A gauge's spindle must slide without turning. It carries a 2 mm pin, and this part guides the pin. Axes: x and y from the dial's centre, depth behind the main plate's rear face.

The pin lies along x, from -3.3 to -6.5, at depth 7. Its centre travels from y = -5.5 (rest) up to 15.5. A rubber buffer 4.5 long and 2 thick must be held just below the resting pin, its top at y = -6.5. If the pin squeezes it by 1.8, metal must stop the pin.

Two M2 screws come through the plate at x = -5.5, y = 9 and 14.5, and reach 2.5 behind it.

Keep out of: gears down to depth 4.4 wherever y is below 1; a spring from depth 9.4; the case wall, radius 20. The 10 g spindle may be let go from full travel under about 1 N. Make 3,000 a year.

The pin slides here all day, so the guide is free-cutting brass, cut from 4 mm plate. It is an arm with a foot: the foot stands on the plate from y = 6 upward, clear of the gears, and the arm runs down behind them at depths of 4.8 to 9.2 mm.

The slot is 2.04 mm wide, 0.04 mm more than the pin, with 1.2 mm of wall on each side. It has two depths. The deep part, 3.2 mm, takes the pin and leaves 0.2 mm beyond its tip. At the top it allows 0.5 mm of overtravel. At the bottom its round end meets the pin 1.8 mm below rest, which is the hard stop.

A 2 mm deep part runs on below it and holds the buffer, so the rubber is met first.

The foot's two M2 threads are 3.2 mm deep. Their drilled holes end about 1.1 mm short of the slot.

The model, in CadQuery:

```python
"""Guide. x = 0 is the middle of its thickness, 5.5 to the -x side of the dial's centre; y counts from the dial's centre.
z = 0 is the plate's rear face, and depth behind it runs toward -z."""

from math import radians, tan
import cadquery as cq

SCREW_D = 2
SCREW_PILOT = 1.6
STROKE, OVERRUN = 21, 1.8  # the pin's travel up from rest; below rest, the buffer gives so far before metal meets metal
AXIS = -7
PIN_D = 2
GUIDE_PIN_Y = -5.5
GUIDE_X, GUIDE_T, GUIDE_WALL, GUIDE_FOOT, SLOT_W = -5.5, 4, 1.2, 6, PIN_D + 0.04
GUIDE_SCREWS = [(GUIDE_X, y) for y in (9, 14.5)]
SLOT_DEPTH, GUIDE_TAP_DEPTH, GUIDE_PILOT_DEPTH = 3.2, 3.2, 4.4
BUFFER_L, BUFFER_T = 4.5, 2
BUFFER_Y = GUIDE_PIN_Y - PIN_D / 2
GUIDE_SLOT = (GUIDE_PIN_Y - OVERRUN, GUIDE_PIN_Y + STROKE + 0.5)  # centres of the slot's round ends
BUFFER_SLOT = (BUFFER_Y - BUFFER_L + SLOT_W / 2, GUIDE_SLOT[1])  # less deep, it runs on to hold the buffer


def turned(outline):
    """A half section, revolved about z."""
    return cq.Workplane("XZ").polyline(outline).close().revolve(360, (0, 0, 0), (0, 1, 0))


def drilled(d, depth, thread_d=0, thread_depth=0):
    """What a drill takes out below z = 0, with its point and, if it is tapped, the thread."""
    mouth = [(thread_d / 2, 0), (thread_d / 2, -thread_depth), (d / 2, -thread_depth)] if thread_d else [(d / 2, 0)]
    return turned([(0, 0), *mouth, (d / 2, -depth), (0, -depth - d / 2 / tan(radians(59)))])


foot_stock = 0

# Its slot keeps the spindle from turning; the end of the slot's deep part is the hard stop behind the buffer
reach = SLOT_W / 2 + GUIDE_WALL
low, high = BUFFER_SLOT[0] - reach, BUFFER_SLOT[1] + reach
guide = (
    cq.Workplane("YZ")
    .polyline([(low, AXIS - reach), (high, AXIS - reach), (high, foot_stock), (GUIDE_FOOT, foot_stock),
               (GUIDE_FOOT, AXIS + reach), (low, AXIS + reach)])
    .close()
    .extrude(GUIDE_T / 2, both=True)
    .edges("|X")
    .filter(lambda e: e.Center().z < -1)
    .fillet(2)
)
for (start, end), depth in (BUFFER_SLOT, BUFFER_T), (GUIDE_SLOT, SLOT_DEPTH):
    guide = guide.cut(
        cq.Workplane("YZ", origin=(GUIDE_T / 2, (start + end) / 2, AXIS))
        .slot2D(end - start + SLOT_W, SLOT_W)
        .extrude(-depth)
    )
for _, y in GUIDE_SCREWS:
    guide = guide.cut(drilled(SCREW_PILOT, GUIDE_PILOT_DEPTH, SCREW_D, GUIDE_TAP_DEPTH).translate((0, y, 0)))

result = guide
```
